The sensor head on top of a driverless truck needs its rear closed against dust and hands. A steel floor plate and a removable lid lie 100 mm apart, both with the same rear outline: measured from the middle of the rear edge, it runs straight to 90 mm on either side, then slants forward to the head's side walls at 233 mm out and 92 mm forward. The lid and the lidar on it rest on their own posts, so this closure carries only its own weight; 150 are needed a year.

Three flat strips would need two upright welds in plain view. One strip of 3 mm S235, laser-cut 100 mm high and folded twice by 33°, follows the outline without them. The folds have an outer radius of 6 mm.

Its outer face is flush with the floor's edge, and the metal lies inside. Each flank stops 1.5 mm short of the side wall, which takes up folding error and lets the strip be set down before it is welded to the floor. This leaves a slit 100 mm high at each side wall, 1.4 mm wide at the outer face and 2.5 mm at the inner, which keeps hands out but would let dust in. Both slits are therefore filled over their full height with a bead of elastic sealant after painting, smoothed level with the strip's top and left to cure before the lid goes on. The lid stays free to lift off for service. With no load to carry, 3 mm is chosen for easy welding and stiffness to the touch, and the piece weighs about 1.2 kg.

CAD program (FreeCAD, mm):

```python
"""Head back. The middle of the rear edge lies at x = 0, y = 492; forward is -y, and z = 0 is the top of the floor plate."""

import math
import FreeCAD as App
import Part
from FreeCAD import Vector

Z = Vector(0, 0, 1)
HEAD_Y = 283
HEAD_HALF = 214
HEAD_Z = (1922, 2028)
HEAD_T = 3
HEAD_PLATE_T = 3
WING_ANGLE = 79.5  # degrees, from the face of the head
HEAD_POST_H = HEAD_Z[1] - HEAD_Z[0] - 2 * HEAD_PLATE_T
HEAD_JOIN, HEAD_REAR = 118, (90, 492)


def sin(degrees):
    return math.sin(math.radians(degrees))


def cos(degrees):
    return math.cos(math.radians(degrees))


def on_wing(along, inset=0, z=0, side=1):
    """A point on a wing of the head, and the wing's outward direction."""
    out = Vector(side * sin(WING_ANGLE), -cos(WING_ANGLE), 0)
    return Vector(side * (HEAD_HALF + along * cos(WING_ANGLE)), HEAD_Y + along * sin(WING_ANGLE), z) - out * inset, out


def upright_edges(shape, y):
    """The vertical edges of the back at y."""
    return [e for e in shape.Edges
            if abs(e.CenterOfMass.z - HEAD_POST_H / 2) < 0.01 and abs(e.CenterOfMass.y - y) < 0.01]


rear = Vector(HEAD_REAR[0], HEAD_REAR[1], 0)
end = on_wing(HEAD_JOIN, HEAD_T)[0]
way = (rear - end).normalize()
end = end + way * 1.5  # the slit is filled with elastic sealant after painting

# The inner face lies HEAD_T inside the outer one
left = Vector(-1, 0, 0)
inner_end = end + Z.cross(way) * HEAD_T
inner_rear = rear + Z.cross(way + left) * (HEAD_T / (1 + way.dot(left)))

right_half = [rear, end, inner_end, inner_rear]
points = right_half + [Vector(-p.x, p.y, 0) for p in reversed(right_half)]
back = Part.Face(Part.makePolygon(points + [points[0]])).extrude(Vector(0, 0, HEAD_POST_H))

# Bends: radius 6 outside, 6 - HEAD_T inside
back = back.makeFillet(6, upright_edges(back, HEAD_REAR[1]))
back = back.makeFillet(6 - HEAD_T, upright_edges(back, HEAD_REAR[1] - HEAD_T))

result = back
Part.show(result)
```
